Nine pairs of rollers carry each side of a small tracked robot on its belt. I need the bar that holds them, two per robot, 200 a year.

Datum is the middle roller's axis, on the belt's centre line. The rollers run on 3.02 mm ground pins, 40 mm long, at 23.4 mm pitch; the rollers' inner faces are 9.7 mm from the centre line. Between them run the belt's lugs, 10.5 mm wide at their tips, which reach up to 2.95 mm below the axis. A stone under the belt can lift a lug, and lugs may arrive slightly off line.

A flat support lies 5.75 mm above the axis. Four M2.5 screws come down through it, 60.5 and 80.5 mm to each side of the middle, and reach 6 mm into the bar. The support is stiff only within 54 mm of the middle.

The load is 165 N upward, at worst all on an end pin. Grit and water everywhere.

The bar has to be stiff beyond its support, since the end pins stand 39.6 mm outside the stiff part. I mill it from 6061-T6: 196 mm long, 18 mm wide and 8.2 mm high. The width leaves 0.7 mm to each roller.

The weak place is the pin hole just inside the support's end. With only the 4.25 mm above that hole counted, 165 × 39.6 mm gives at most about 121 MPa, which is safe.

The pins press into nine 3 mm holes.

The underside clears the lugs by 0.5 mm. A groove 13.5 mm wide and 2.2 mm deep gives a lifted lug 2.7 mm to the roof and 1.4 mm to the pins. Its ends flare by 1.2 mm a side and its edges are bevelled, so a lug that comes in crooked is led in and doesn't catch.

Four M2.5 threads lie between pins. Four windows, 15 x 11 mm, lighten the middle, where the support is stiff.

The part in FreeCAD (millimetres):

```python
"""Roller rail. Y is up, and the origin lies on the middle pin."""

import FreeCAD as App
import Part
from FreeCAD import Vector

SIDES = (-1, 1)  # the bar's long faces, at -Z and +Z
FINE_EDGE = 0.3
BELT_T = 2.5
CLEAT_H = 3
PIP_H = 0.5
LUG_H = 5.3
BELT_Z = PIP_H + CLEAT_H + BELT_T
ROLLERS = 9
ROLLER_PITCH = 23.4
ROLLER_D = 16.5
ROLLER_Z = BELT_Z + ROLLER_D / 2
ROLLER_ALONG = [ROLLER_PITCH * (i - (ROLLERS - 1) / 2) for i in range(ROLLERS)]
RAIL_L, RAIL_W, RAIL_Z = 196, 18, (BELT_Z + LUG_H + 0.5, 20)  # the lugs pass under the rail, so that only wheels and rollers guide them
RAIL_GROOVE, RAIL_FLARE, RAIL_BEVEL = (13.5, 2.2), (1.2, 2.8), 0.6  # room for a lug that a stone lifts
RAIL_WINDOW, RAIL_WINDOWS = (15, 11, 3.5), [ROLLER_PITCH * (i - 1.5) for i in range(4)]
ROLLER_PIN_D = 3
RAIL_SCREWS = (-80.5, -60.5, 60.5, 80.5)

bottom = RAIL_Z[0] - ROLLER_Z


def flared_slot(y, length, width, flare):
    """A groove's outline along X. flare: how much wider each flank stands at the ends, and over what length."""
    quarter = [(length / 2, width / 2 + flare[0]), (length / 2 - flare[1], width / 2)]
    half = quarter + [(-x, z) for x, z in quarter[::-1]]
    points = [Vector(x, y, z) for x, z in half + [(-x, -z) for x, z in half]]
    return Part.Face(Part.makePolygon(points + points[:1]))


def rail_blank():
    height = RAIL_Z[1] - RAIL_Z[0]
    blank = Part.makeBox(RAIL_L, height, RAIL_W, Vector(-RAIL_L / 2, bottom, -RAIL_W / 2))
    corners = [e for e in blank.Edges if e.BoundBox.ZLength > RAIL_W / 2]
    return blank.makeFillet(3, corners)


def rail_windows():
    length, width, radius = RAIL_WINDOW
    window = Part.makeBox(length, 2 * RAIL_W, width, Vector(-length / 2, -RAIL_W, -width / 2))
    corners = [e for e in window.Edges if e.BoundBox.YLength > RAIL_W]
    window = window.makeFillet(radius, corners)
    return [window.translated(Vector(x, 0, 0)) for x in RAIL_WINDOWS]


rail = rail_blank()

# pin bores, with a lead-in at both ends
pin_r = ROLLER_PIN_D / 2
rail = rail.cut([Part.makeCylinder(pin_r, RAIL_W, Vector(x, 0, -RAIL_W / 2)) for x in ROLLER_ALONG])
rail = rail.cut([
    Part.makeCone(pin_r + FINE_EDGE, pin_r, FINE_EDGE, Vector(x, 0, s * RAIL_W / 2), Vector(0, 0, -s))
    for x in ROLLER_ALONG for s in SIDES
])

lugs_way = flared_slot(bottom - RAIL_GROOVE[1], RAIL_L, RAIL_GROOVE[0], RAIL_FLARE)
rail = rail.cut(lugs_way.extrude(Vector(0, 2 * RAIL_GROOVE[1], 0)))

# bevels along the groove's mouth
top = RAIL_GROOVE[0] / 2
mouth = top + RAIL_BEVEL
bevel = Part.Face(Part.makePolygon([
    Vector(-RAIL_L / 2, bottom, -mouth),
    Vector(-RAIL_L / 2, bottom, mouth),
    Vector(-RAIL_L / 2, bottom + RAIL_BEVEL, top),
    Vector(-RAIL_L / 2, bottom + RAIL_BEVEL, -top),
    Vector(-RAIL_L / 2, bottom, -mouth),
]))
rail = rail.cut(bevel.extrude(Vector(RAIL_L, 0, 0)))

rail = rail.cut(rail_windows())
rail = rail.cut([
    Part.makeCylinder(2.5 / 2, 2 * RAIL_W, Vector(x, -RAIL_W, 0), Vector(0, 1, 0)) for x in RAIL_SCREWS
])

result = rail.removeSplitter()
Part.show(result)
```
